- Part of a lifting mop drive: it keeps the mop's spindle from turning backward while letting it slide up and down.
- Datum: lower face of a one-way roller clutch, z up, mm.
- Clutch: for a 4 shaft, 8 outside, z 0 to 6. Its rollers run directly on this part.
- Below, a nylon spindle has a square hole, 3.35 at the mouth and narrowing evenly to 3.09 at the bottom. Its mouth is at z -14 and its bottom at -26.5 with the mop down; the spindle rises 7 and sinks 1.2.
- A spring, 6.4 outside and 5.3 inside, stands on the spindle round this part and pushes up with 2.8 N, 7 N when lifted. The thrust must end on the clutch's cup.
- The bore round the spring is 7.
- Torque: 0.045 N m while lifting, 0.32 N m at the motor's limit.
- 100,000 a year.

The clutch's rollers make line contact with the shaft, so the journal has to be as hard as a bearing race: 100Cr6, hardened to 60 HRC and ground to 4 mm. Heading forms collar and square from wire with hardly any waste, which suits 100,000 a year.

The collar is 6.6 mm across and 1.2 mm thick. It takes the spring's push and bears on the clutch, with 0.2 mm of room all round in the bore.

The spindle's travel sets the length. Lifted, the hole's bottom comes up to z -19.5, so the key ends at -19. Sunk, the mouth is at -15.2, and 3.8 mm of square are still in the hole, lead-ins included. The square stops at z -6.4, just above the mouth's highest place at -7, and the shank above it is round.

At 0.32 N m the 3 mm square sees 320 / (0.208 x 27) = 57 MPa, which is little for this steel.

The part in build123d (millimetres):

```python
"""Mop key. Its journal runs in the one-way clutch, the spindle slides on its square, and the spring bears on its collar.
Here z counts from the floor under the robot: the clutch's lower face, the brief's datum, lies at z 48.5."""

import math
from build123d import *

DRAFT = 0.6
CLUTCH, CLUTCH_Z = (4, 8, 6), 48.5  # drawn cup roller clutch HF0406
KEY_SQUARE, KEY_Z, KEY_COLLAR = 3, (29.5, 42.1), (6.6, 1.2)


def rect(x0, x1, y0, y1, r=0):
    with BuildSketch() as s:
        with Locations(((x0 + x1) / 2, (y0 + y1) / 2)):
            RectangleRounded(abs(x1 - x0), abs(y1 - y0), r) if r else Rectangle(abs(x1 - x0), abs(y1 - y0))
    return s.sketch


def outline(*corners):
    """A polygon; a third number at a corner rounds it."""
    points = [c[:2] for c in corners]
    if sum(a[0] * b[1] - a[1] * b[0] for a, b in zip(points, points[1:] + points[:1])) < 0:
        points.reverse()
    with BuildSketch() as s:
        Polygon(*points, align=None)
        for x, y, r in (c for c in corners if len(c) == 3):
            fillet(s.vertices().sort_by_distance((x, y, 0))[0], r)
    return s.sketch


def square(side, r=0):
    return rect(-side / 2, side / 2, -side / 2, side / 2, r)


def boss(sketch, z0, z1, taper=DRAFT, mode=Mode.ADD, on=Plane.XY, r=0):
    """Extrudes a sketch from z0 to z1; it narrows on the way by the draft. r rounds the edges at z1."""
    way = math.copysign(1, z1 - z0)
    solids = []
    for face in sketch.faces():
        with BuildPart() as feature:
            extrude(Pos(0, 0, z0) * face, abs(z1 - z0), dir=(0, 0, way))
            if taper:
                draft([f for f in feature.faces() if abs(f.normal_at().Z) < 0.5], Plane((0, 0, z0), z_dir=(0, 0, way)), taper)
            if r:
                fillet(feature.faces().sort_by(Axis.Z)[-1 if way > 0 else 0].edges(), r)
        solids.append(on.location * feature.part.solid())
    return add(solids, mode=mode)


def pierce(sketch, z0, z1, on=Plane.XY):
    boss(sketch, z0, z1, 0, Mode.SUBTRACT, on)


def turned(*profile, at=(0, 0), mode=Mode.ADD):
    """Revolves (radius, z) corners about an upright axis."""
    with BuildPart() as feature:
        revolve(Plane.XZ * outline(*profile), Axis.Z)
    return add(Pos(*at) * feature.part, mode=mode)


def key_profile(stock=0):
    """stock: left on the journal, for grinding."""
    r, (collar, thick), top = CLUTCH[0] / 2, KEY_COLLAR, CLUTCH_Z + CLUTCH[2]
    return [(0, KEY_Z[0]), (r - 0.4, KEY_Z[0]), (r, KEY_Z[0] + 0.7), (r, CLUTCH_Z - thick), (collar / 2, CLUTCH_Z - thick), (collar / 2, CLUTCH_Z), (r + stock, CLUTCH_Z), (r + stock, top - 0.6), (r - 0.3, top), (0, top)]


with BuildPart() as p:
    turned(*key_profile())
    pierce(square(CLUTCH[1]) - square(KEY_SQUARE), *KEY_Z)

result = p.part
```
